- Turns one digit of a prosthetic hand, and holds it when the current is off.
- Worm: hardened steel, one start, right-handed, module 0.6, pitch diameter 7.4 mm. Its axis crosses 11.8 mm from the wheel's.
- Reduction wanted: 27:1.
- Inside, a tolerance ring (10.4 × 11 × 4 mm) joins the wheel to a hub in the digit. It slips at 2.5 N m when the digit takes a blow. The worm then holds the wheel, and the digit works on from its new place.
- The slot in the digit is 4.9 mm wide and 9.4 mm in radius.
- Torque in a grip: 1.45 N m. Travel: about 90°, slowly, many times a day.
- Grease, some damp.
- Number: 300 a year.

After every slip the digit works on another part of the rim, so the wheel has teeth all the way round, though it only swings 90°.

27 teeth of module 0.6 give a pitch diameter of 16.2 mm, which with the worm's 7.4 makes the 11.8 mm centres. The teeth lean 4.6° to match the worm's lead.

The tooth force is 1.45/0.0081 = 179 N in a grip and 309 N at the slip. Straight teeth would meet the worm at points. A throat follows the worm round, so it bears along lines: an estimated 460 MPa in a grip and 610 at the slip, about what phosphor bronze stands. A hob can't be fed in radially here, so the mill generates the teeth on a turned blank.

The wheel is 4.5 mm wide and 18 mm over the throat's edges, which leaves 0.4 mm round its rim and 0.2 mm on each side in the slot. Between the 11 mm bore and the roots 1.85 mm of bronze remains.

The part in CadQuery (millimetres):

```python
"""Worm wheel. Throated, so that the worm bears along lines across two teeth: about 460 MPa in a grip, and 610 when the ring slips."""

import math
import cadquery as cq

WORM_MODULE = 0.6
WORM_PITCH_D = 7.4
WHEEL_TEETH = 27
WHEEL_W = 4.5
WHEEL_HELIX, WHEEL_BACKLASH, WHEEL_BORE = math.degrees(math.atan(WORM_MODULE / WORM_PITCH_D)), 0.06, 11
WHEEL_D = WORM_MODULE * (WHEEL_TEETH + 3)  # over the edges of its throat
FAR = 400


def involute(module, teeth, backlash, shift=0.0, root_flare=0.3):
    """The outline of a gear with 20 degree teeth, one of them on +X; shift and root_flare are in modules."""
    pitch = module * teeth / 2
    base, tip, root = pitch * math.cos(math.radians(20)), pitch + (1 + shift) * module, pitch - (1.25 - shift) * module
    thick = module * (math.pi / 2 + 2 * shift * math.tan(math.radians(20))) - backlash
    roll = lambda r: math.tan(a := math.acos(base / r)) - a
    half = lambda r: math.degrees(thick / (2 * pitch) + roll(pitch) - roll(max(r, base)))
    waist = pitch + shift * module
    flank = [(r, half(r) + math.degrees(flare * module / r)) for r, flare in
             ((root, root_flare), (root + module / 4, root_flare / 4), ((root + waist) / 2, 0), (waist, 0), ((waist + tip) / 2, 0), (tip, 0))]
    edges = []
    for k in range(teeth):
        at, step = 360 * k / teeth, 360 / teeth
        up = [cq.Vector(*polar(r, at - off)) for r, off in flank]
        down = [cq.Vector(*polar(r, at + off)) for r, off in flank[::-1]]
        edges += [cq.Edge.makeSpline(up), cq.Edge.makeLine(up[-1], down[0]), cq.Edge.makeSpline(down),
                  cq.Edge.makeLine(down[-1], cq.Vector(*polar(root, at + step - flank[0][1])))]
    return cq.Wire.assembleEdges(edges)


def polar(radius, angle):
    return radius * math.cos(math.radians(angle)), radius * math.sin(math.radians(angle))


def throat(off):
    """How much higher the wheel's teeth stand, this far off its middle plane, to follow the worm round."""
    return math.hypot(WORM_PITCH_D / 2, off) - WORM_PITCH_D / 2


twist = math.degrees(math.tan(math.radians(WHEEL_HELIX)) / (WORM_MODULE * WHEEL_TEETH / 2))
sections = [
    involute(WORM_MODULE, WHEEL_TEETH, WHEEL_BACKLASH, throat(off) / WORM_MODULE, 0.08)
    .moved(cq.Location(cq.Vector(0, 0, WHEEL_W / 2 + off), cq.Vector(0, 0, 1), twist * off))
    for off in (-WHEEL_W / 2, 0, WHEEL_W / 2)
]
wheel = (
    cq.Workplane(obj=cq.Solid.makeLoft(sections))
    .intersect(cq.Workplane().cylinder(FAR, WHEEL_D / 2))
    .cut(cq.Workplane().circle(WHEEL_BORE / 2).extrude(WHEEL_W))
    .edges(cq.selectors.RadiusNthSelector(0))
    .chamfer(0.2)
)

result = wheel
```
